- Keeps fingers off the three 400 V cable lugs of one outgoing circuit. The lugs lie in tunnels in an insulating block.
- Datum: x from the block's mounting flange toward the cables, y rearward from the block's front face, z from the middle pole.
- Block: x 0 to 80.6, and at the flange y 0 to 56.5, z -53.2 to 70.8. Its four long sides slope in by 0.55 degrees, which is 0.8 mm each at the end. Its front has socket holes of 20 mm, and its end at x 80.6 is open.
- Cable cores leave along x at y 24.5 and z -26.5, 13.5 and 53.5; each is up to 11 mm thick. They are already connected when the cover goes on, from the front.
- An M5 screw at y -13.5, z 60 holds the flange and may hold the cover too. Its head is 8.5 mm wide.
- A shutter's tab slides past at y -7 to -4, z -33 to 23, reaching x 2 when warm.
- A sheet-steel partition stands behind the block, with its face at y 65.5.
- A 12 mm test finger must not enter. The lugs should stay visible.
- 3,000 a year.

The cover has to go over cables that are already bolted, so it is a box open at the rear and toward the flange. Its end wall has three slots, open to the rear, that slide over the cores. They are 11.5 mm wide: enough for an 11 mm core, too narrow for the 12 mm finger. The open rear is guarded by the partition, which stands less than 11 mm behind the cover, but not where a slot runs out into that gap: there a circle of 10.6 + 5.75²/10.6 = 13.7 mm fits, so as drawn the cover lets the 12 mm finger in behind a core. The end wall must reach 5 mm farther back, to 5.6 mm from the partition; then no place there is wider than the slots' 11.5 mm.

The walls are 2.5 mm thick and stand 0.9 mm off the block at the flange. The cover slopes in by one degree and the block by 0.55, so over 80.6 mm the gap shrinks by 0.63 mm, to 0.27 mm at the block's end: clear, but with little to spare for the tolerances of two mouldings. The end wall's inner face lies about 10 mm beyond the tunnels, so the cores have a little room to line up.

A forked foot, open to the rear as well, slides under the loosened screw; no part comes off. Next to the flange the front wall is cut back by 11 mm for the screw's head and the shutter's tab.

Clear flame-retardant polycarbonate shows the lugs. At 3,000 a year a mould pays, and one degree of draft frees the part.

The part in CadQuery (millimetres):

```python
"""Terminal cover. Shuts one circuit's socket holes and tunnel ends against a finger (IPXXB). It slides on from the front over the connected cables,
and its forked foot goes under the holder's front screw. The holder is the brief's block.
The axes run as in the brief, but x and y start at the cubicle's corner: the brief's datum lies at x 594.38, y 349.5, z 0."""

import cadquery as cq

PANEL_T = 1.52
WALL_T = 1.9
SCREW_HOLE = 5.5
POST_W = 40
INNER_L = POST_W + PANEL_T
MARGIN = 15
FRONT_W = 600
BAY_MIDDLE = MARGIN + FRONT_W / 2
BAY_R = 2 * BAY_MIDDLE - INNER_L
WALL_OUT = BAY_R + WALL_T
OUT_PITCH = 40
LUG_AT = (635, 13.5)
STUB_ZS = (-OUT_PITCH, 0, OUT_PITCH)
HOLDER_YS = (350, 406)
HOLDER_WEB = 4
HOLDER_FLANGE = 4
HOLDER_SCREWS = ((336, 60), (385, -63))
LUG_ROOM = (-9.2, 26.8)
COVER_WALL, COVER_PLAY, COVER_END, COVER_FOOT, CABLE_Y, CABLE_SLOT = 2.5, 0.9, 688, 9, 374, 11.5  # over a holder's three lugs
COVER_RELIEF, COVER_RELIEF_ZS = 11, (-40, 65.5)  # passes the screw's head and the shutter's tab

HOLDER_SEAT, TUNNEL_ZS = WALL_OUT + HOLDER_FLANGE, (STUB_ZS[0] + LUG_ROOM[0] - HOLDER_WEB, STUB_ZS[-1] + LUG_ROOM[1] + HOLDER_WEB)
COVER_INSIDE, COVER_ZS = HOLDER_YS[0] - 0.5 - COVER_PLAY, (TUNNEL_ZS[0] - COVER_PLAY, TUNNEL_ZS[1] + COVER_PLAY)


def prism(ys, zs, length):
    """Extrudes a rectangle from the holder's seat along X; it narrows toward the end."""
    return (
        cq.Workplane("YZ", origin=(HOLDER_SEAT, sum(ys) / 2, sum(zs) / 2))
        .rect(ys[1] - ys[0], zs[1] - zs[0])
        .extrude(length, taper=1)
    )


def slots(ys, width, r, start, zs):
    """Rounded slots through a wall, from start toward -X, where they narrow."""
    outline = cq.Sketch().rect(width, ys[1] - ys[0]).vertices().fillet(r)
    return (
        cq.Workplane("ZY", origin=(start, sum(ys) / 2, 0))
        .pushPoints([(z, 0) for z in zs])
        .placeSketch(outline)
        .extrude(COVER_WALL, taper=1)
    )


wall, (low, high), (y, z), rear = COVER_WALL, COVER_ZS, HOLDER_SCREWS[0], HOLDER_YS[1]

cover = prism((COVER_INSIDE - wall, rear), (low - wall, high + wall), COVER_END - HOLDER_SEAT)
cover = cover.union(prism((y - COVER_FOOT, COVER_INSIDE), (z - COVER_FOOT, high + wall), wall))

# The room inside a terminal cover, and the relief in its front wall.
cover = cover.cut(prism((COVER_INSIDE, rear + wall), COVER_ZS, COVER_END - wall - HOLDER_SEAT))
cover = cover.cut(prism((COVER_INSIDE - wall - 0.5, CABLE_Y), COVER_RELIEF_ZS, COVER_RELIEF))

cover = cover.cut(slots((y - SCREW_HOLE / 2, CABLE_Y), SCREW_HOLE, 2.5, HOLDER_SEAT + wall, [z]))
cover = cover.cut(
    slots((CABLE_Y - CABLE_SLOT / 2, rear + CABLE_SLOT), CABLE_SLOT, 5, COVER_END, [LUG_AT[1] + stub for stub in STUB_ZS])
)

result = cover
```
